At the top of each platform leg a joint fork must be free to turn about the leg while push and pull pass through. This piece carries the fork and turns in the rod's head.

The datum is the top face of the upper bearing, on the leg's axis. Downward from there: a thrust bearing 17 × 30 × 9 mm from 0 to 9; a bush, 17 mm bore, from 12 to 32; a second thrust bearing from 35 to 44; then a locknut M17 × 1, 7.4 mm thick. The fork sits above, with a spigot 29.96 mm across and 3 mm high. Four M8 bolts on 50 × 56 mm reach 13 mm beyond its seat and must not come out below.

The load is 4.8 kN either way; the turn is ±35°, slow and frequent. The neighbouring leg's axis is 150 mm away at the fork's pivot, 73 mm above the datum; the legs spread downward, to 186 mm at the datum's height. It works indoors, exposed to view. Quantity: 240 a year.

A wide flange for the fork and a slim stem for the bearings, in one piece: that keeps both square to each other and avoids a joint in the load path. It is turned from C45 bar, with the stem ground for the bush and the whole left bright.

Push goes from flange to upper bearing, so the stem only carries pull. At the M17 thread's root, 15.8 mm across, 4.8 kN gives 24 MPa.

The stem is 16.97 mm across, for 0.03 mm of play in the bush. It is 54 mm long: 44 to the lower bearing's end, 7.4 for the nut and a little over. Its last 11 mm are threaded.

The flange is 13 mm thick, so the bolts use its full thread and end flush. Its 92 mm diameter leaves 4.5 mm outside the bolt holes, and about 90 mm to a like flange on the next leg. A 30 mm recess, 3.5 mm deep, centres the fork.

The part in build123d (millimetres):

```python
"""Swivel flange."""

from build123d import *

LEAD_IN = 0.5  # chamfer of bores and spigots
RUN_PLAY = 0.03  # off each journal
FORK_M = 8
FORK_BOLTS = (50, 56)
SPIGOT_D = 30
RECESS_H = 3.5
FLANGE_D, FLANGE_T, FLANGE_EDGE = 92, 13, 1
STEM_D = 17
STEM_L = 54
UP = (Align.CENTER, Align.CENTER, Align.MIN)


def grid(dx, dy, x=0, y=0):
    return [(x + i * dx / 2, y + j * dy / 2) for i, j in ((1, 1), (-1, 1), (-1, -1), (1, -1))]


def at_height(points, z):
    return [(x, y, z) for x, y in points]


FORK_HOLES = grid(*FORK_BOLTS)


def rims(part, *which):
    """The circular edges of these (diameter, height) pairs, for chamfers."""
    return [e for e in part.edges().filter_by(GeomType.CIRCLE) if any(abs(2 * e.radius - d) < 0.005 and abs(e.arc_center.Z - z) < 0.005 for d, z in which)]


def bore(d, z0, z1, places=((0, 0),)):
    """A flat-bottomed bore between two heights, in the part being built."""
    with Locations(*at_height(places, z0)):
        Cylinder(d / 2, z1 - z0, align=UP, mode=Mode.SUBTRACT)


def boss(d, z0, z1):
    """A round step between two heights, on the part being built."""
    with Locations((0, 0, z0)):
        Cylinder(d / 2, z1 - z0, align=UP)


with BuildPart() as flange:
    boss(FLANGE_D, 0, FLANGE_T)
    boss(STEM_D - RUN_PLAY, -STEM_L, 0)
    chamfer(rims(flange, (FLANGE_D, 0), (FLANGE_D, FLANGE_T), (STEM_D - RUN_PLAY, -STEM_L)), FLANGE_EDGE)
    bore(SPIGOT_D, FLANGE_T - RECESS_H, FLANGE_T)
    chamfer(rims(flange, (SPIGOT_D, FLANGE_T)), LEAD_IN)
    bore(FORK_M, 0, FLANGE_T, FORK_HOLES)

result = flange.part
```
